- What it is: the top of a robot pet's head, over a sensor board.
- Datum: x left, y rearward, z up, origin on the table.
- Lower half: joint at z 38, 84 wide, y −18 to −72, front corners radius 40; inner lip 1.1 × 1.2. Thread-forming screws 2 × 8 come up at (±28, −46) and (±11, −61) through tubes ending at z 55, and stand 6 beyond.
- Board: top face z 65.4, holes (±18, −43) for 2 × 6 screws of the same kind, from below. Microphone at (−7, −43), in a rubber boot 5.8 tall that wants 0.8 of squeeze; light sensor at (7, −43).
- Neck barrel: radius 15.5, 29.2 wide, about y −30, z 38. A loose pivot pin there ends at x −24.
- At 30° up this piece meets a ledge on the neck, 11.0 above the nod axis, and stops; body face at y −10, 6 to stay free.
- Touch foils outside, on crown and cheeks; 0.8 leads go inside.
- 50 N sideways.
- 20,000 a year.

The boot sets the ceiling: squeezed to 5 above the board, it puts the inner face at z 70.4, and a 1.6 wall makes the crown z 72. The shell is injection moulded ABS, drawn straight without slides.

The back leans forward by 25° from the joint. At the 30° stop its upper part has tipped 5° past upright, and 7 stays free to the body.

Posts 4.5 across hang to z 55 for the closing screws, and two short bosses hold the board. Ports of 3 mm open over microphone and sensor. The rim, 2.3 thick through unequal drafts, is stepped for the lip, with 0.1 of play at its side.

A rib hangs beside the pivot at x −24.6, so the pin can't walk out and needs no clip.

The foils' leads enter through open notches 2 wide, two in the rim and one over the barrel's opening, so wired foils are laid in without threading. The notch at the back has a round end, since that wall is loaded by the nod stop.

The part in CadQuery (millimetres):

```python
"""Upper head shell."""

import math
import cadquery as cq

AXIS_Z, NOD_Y = 38, -30
NOD_RANGE = [-20, 25]
WALL, RIB, LIP_H, LIP_T, PLAY = 1.6, 1.2, 1.3, 1.1, 0.2
FLOAT = 0.6
DRAFT, INNER_DRAFT, RIB_DRAFT = 5, 1, 0.7  # more outside than inside: the wall swells to carry its lip
CORE_H, CORE_R, EDGE_R = 68, 24, 8
HEAD_W, HEAD_BACK, HEAD_FRONT, HEAD_PLAN_R, HEAD_LEAN = 84, -18, -72, 40, NOD_RANGE[1]  # the back leans away as far as the head nods, so at 25° up it stands upright, 9 from the body, and at the stop 7 is left: a thicker finger can still be pinched
TOP = AXIS_Z + CORE_H / 2
CEILING = TOP - WALL
PILOT_D = 1.6
BOSS_D = 4.5
BOSS_DEEP = 5
WELL_Z = 55
HEAD_WELLS = [(s * x, y) for x, y in ((28, -46), (11, -61)) for s in (1, -1)]
BARREL_R = 15.5
BARREL_HALF = 14.6
BARREL_GAP = 0.7
PIN_L = 10
PIN_DEEP = 4.2
PIN_BOSS_X = -18.2
PIN_END_X = PIN_BOSS_X + PIN_DEEP - PIN_L
HEAD_HOLES = 36
HEAD_BOARD_Y = -43
HEAD_SCREWS = [(s * HEAD_HOLES / 2, 0) for s in (1, -1)]
MIC_PORT = 3
LIGHT_PORT = 3
MIC_ON_BOARD, LIGHT_ON_BOARD = (-7, 0), (7, 0)
FOIL_R = 2
FOIL_LEAD_D = 2
CROWN_LEAD_H = 21
CHEEK_LEAD_H = 4


def tan(degrees):
    return math.tan(math.radians(degrees))


def peg(x, y, tip, root, d):
    """A drafted boss or core, d across at its tip."""
    high = abs(root - tip)
    return cq.Solid.makeCone(d / 2, d / 2 + high * tan(RIB_DRAFT), high, cq.Vector(x, y, tip), cq.Vector(0, 0, root - tip))


def bore(x, y, z0, z1, d):
    return cq.Solid.makeCylinder(d / 2, abs(z1 - z0), cq.Vector(x, y, min(z0, z1)))


def pilot(x, y, mouth, end):
    """A deep pilot hole, which has its size halfway down the screw."""
    return peg(x, y, end, mouth, PILOT_D - (2 * abs(end - mouth) - BOSS_DEEP) * tan(RIB_DRAFT))


def rib(x0, x1, y0, y1, tip, root):
    """A drafted block with these sizes at its tip."""
    grown = 2 * abs(root - tip) * tan(RIB_DRAFT)
    wide, deep = abs(x1 - x0), abs(y1 - y0)
    return (
        cq.Workplane("XY", origin=((x0 + x1) / 2, (y0 + y1) / 2, tip))
        .rect(wide, deep)
        .workplane(offset=root - tip)
        .rect(wide + grown, deep + grown)
        .loft(ruled=True)
    )


def swell(draft):
    return (CORE_H / 2 - CORE_R) * (tan(DRAFT) - tan(draft))


def hull(inset, draft=DRAFT):
    """The upper half of the head, inset from its outside."""
    x, y = HEAD_W / 2 - HEAD_PLAN_R, HEAD_FRONT + HEAD_PLAN_R
    high, reach = CORE_H / 2 - inset, HEAD_PLAN_R - inset - swell(draft)
    length = HEAD_BACK + EDGE_R - y

    # the section's top corner is rounded between these two points
    corner_x = reach - high * tan(draft)
    cut_back = (CORE_R - inset) * tan((90 - draft) / 2)
    lean = math.radians(draft)
    arc_start = (corner_x + cut_back * math.sin(lean), high - cut_back * math.cos(lean))
    arc_end = (corner_x - cut_back, high)

    def section(x_dir, normal):
        return (
            cq.Workplane(cq.Plane((x, y, AXIS_Z), x_dir, normal))
            .lineTo(reach, 0)
            .lineTo(*arc_start)
            .tangentArcPoint(arc_end, relative=False)
            .lineTo(0, high)
            .close()
        )

    corner = section((1, 0, 0), (0, -1, 0)).revolve(90, (0, 0, 0), (0, -1, 0))
    flank = section((1, 0, 0), (0, -1, 0)).extrude(-length)
    end = section((0, -1, 0), (-1, 0, 0)).extrude(x)
    middle = cq.Workplane("XY", origin=(0, y, AXIS_Z)).box(x, length, high, centered=False)
    half = corner.union(flank).union(end).union(middle)
    half = half.union(half.mirror("YZ"))

    forward = (0, -1, -tan(HEAD_LEAN))
    keep = (
        cq.Workplane(cq.Plane((0, HEAD_BACK, AXIS_Z), (1, 0, 0), forward))
        .workplane(offset=inset)
        .rect(200, 200)
        .extrude(100)
    )
    return (
        half.intersect(keep)
        .faces(cq.selectors.ParallelDirSelector(cq.Vector(*forward)))
        .edges("not <Z")
        .fillet(EDGE_R - inset)
    )


def lip_recess():
    """The room for the lower shell's lip: square toward the neck, where it stops short, and round at the far end."""
    inset = WALL + swell(INNER_DRAFT) - LIP_T - PLAY / 2
    y0, y1 = HEAD_BACK - (EDGE_R + WALL - PLAY / 2), HEAD_FRONT + inset
    return (
        cq.Workplane("XY", origin=(0, (y0 + y1) / 2, AXIS_Z))
        .box(HEAD_W - 2 * inset, y0 - y1, LIP_H + PLAY / 2, centered=(True, True, False))
        .edges("|Z and <Y")
        .fillet(HEAD_PLAN_R - inset)
    )


def shell_half(wells, fittings):
    """The wall with its lip, its screw bosses, and the ribs and bosses that grow from it."""
    posts = [peg(x, y, WELL_Z, TOP, BOSS_D) for x, y in wells]
    within = hull(WALL / 2)
    shell = hull(0).cut(hull(WALL, INNER_DRAFT)).cut(lip_recess())
    for fitting in posts + fittings:
        shell = shell.union(within.intersect(fitting))
    inside = hull(WALL)
    for x, y in wells:
        shell = shell.cut(inside.intersect(pilot(x, y, WELL_Z, TOP)))
    return shell


def barrel_notch(gap=BARREL_GAP):
    """The back of the head opens round the yoke's barrel."""
    radius, half = BARREL_R + gap, BARREL_HALF + gap
    points = [(s * (half + radius * tan(RIB_DRAFT) * (1 - 2 * abs(t))), 2 * s * t * radius) for s in (1, -1) for t in (-1, 0, 1)]
    barrel = cq.Workplane("YZ", origin=(0, NOD_Y, AXIS_Z)).circle(radius).extrude(2 * half, both=True)
    return (
        cq.Workplane("XZ", origin=(0, NOD_Y, AXIS_Z))
        .polyline(points)
        .close()
        .extrude(2 * radius, both=True)
        .intersect(barrel)
    )


CHEEK_CENTRE = (HEAD_W / 2 - HEAD_PLAN_R, HEAD_FRONT + HEAD_PLAN_R)
CHEEK_LEAD_Y = CHEEK_CENTRE[1] - FOIL_R - FOIL_LEAD_D


def lead_notches():
    """The electrodes lie outside the head; their leads are laid into open notches, two in the rim and one over the barrel."""
    half = FOIL_LEAD_D / 2
    cheeks = [rib(s * (HEAD_W / 2 - 2 * WALL), s * (HEAD_W / 2 + WALL), CHEEK_LEAD_Y - half, CHEEK_LEAD_Y + half, AXIS_Z + CHEEK_LEAD_H, AXIS_Z) for s in (1, -1)]
    top = AXIS_Z + CROWN_LEAD_H - half  # round, as the wall is loaded there
    crown = rib(-half, half, NOD_Y - WALL, HEAD_BACK, top, AXIS_Z).union(
        cq.Solid.makeCylinder(half, HEAD_BACK - NOD_Y + WALL, cq.Vector(0, HEAD_BACK, top), cq.Vector(0, -1, 0))
    )
    return [*cheeks, crown]


board_bosses = [(x, HEAD_BOARD_Y + y) for x, y in HEAD_SCREWS]
keepers = [  # they clear the lip, and one keeps the nod pin and its bush in
    rib(s * (FLOAT - PIN_END_X), s * HEAD_W, NOD_Y - RIB / 2, NOD_Y + RIB / 2, AXIS_Z, TOP).cut(
        cq.Workplane("XY", origin=(s * HEAD_W / 2, NOD_Y, AXIS_Z)).box(4 * WALL, 4 * WALL, 2 * LIP_H + PLAY)
    )
    for s in (1, -1)
]
shell = shell_half(HEAD_WELLS, keepers + [peg(x, y, CEILING - BOSS_DEEP, TOP, BOSS_D) for x, y in board_bosses])
for x, y in board_bosses:
    shell = shell.cut(bore(x, y, CEILING, CEILING - BOSS_DEEP, PILOT_D))
for (x, y), d in ((MIC_ON_BOARD, MIC_PORT), (LIGHT_ON_BOARD, LIGHT_PORT)):
    shell = shell.cut(bore(x, HEAD_BOARD_Y + y, CEILING - 1, TOP, d))
for notch in [barrel_notch(), *lead_notches()]:
    shell = shell.cut(notch)

result = shell
```
